- Seals a removable equipment plate in the keel of a drone's hull.
- Hull: an opening of 40 x 162 mm with 5 mm corners. Round it runs a rebate 5 mm wide and 2 mm deep, with 10 mm outer corners.
- Plate: flat aluminium, 1.52 mm thick. It is drawn hard against the hull's face round the rebate by eight M3 screws, at x = ±28.5 and y = ±27 and ±81 mm from the opening's centre.
- The plate comes off downward for service, and the seal should come with it.
- Outside: salt spray and rotor wash, and water if the drone ditches. Inside: electronics.
- Needed: 40 a year.

The screws stand 54 mm apart on a thin plate, so a stiff seal would bow it between them and leak there. A soft closed-cell foam follows both faces at low force and soaks up no water.

I take 3 mm sheet. The plate meets the hull metal to face, so the rebate always leaves 2 mm, and the foam is squeezed by a third however hard the screws are turned.

The frame is 4 mm wide, 49 x 171 mm outside and 41 x 163 mm inside. That leaves 0.5 mm on each edge of the rebate, so the foam can't be pinched under the plate's rim or hang into the opening.

It is cut in one piece by laser, without a joint to leak. The sheet is self-adhesive: the frame sticks to the plate, and leaves with it.

CAD program (CadQuery, mm):

```python
"""Radio gasket. Drawn at its free thickness."""

import cadquery as cq

RADIO_OPENING = (40, 162)
RADIO_GASKET = 3
RADIO_GASKET_WIDTH = 4


def grown(size, by, radius):
    """A rounded rectangle with a margin all round."""
    return (
        cq.Sketch()
        .rect(size[0] + 2 * by, size[1] + 2 * by)
        .vertices()
        .fillet(radius + by)
        .reset()
    )


def radio_gasket():
    outer = grown(RADIO_OPENING, RADIO_GASKET_WIDTH + 0.5, 5)
    inner = grown(RADIO_OPENING, 0.5, 5)
    gasket = cq.Workplane("XY").placeSketch(outer).extrude(RADIO_GASKET)
    return gasket.cut(cq.Workplane("XY").placeSketch(inner).extrude(RADIO_GASKET))


result = radio_gasket()
```
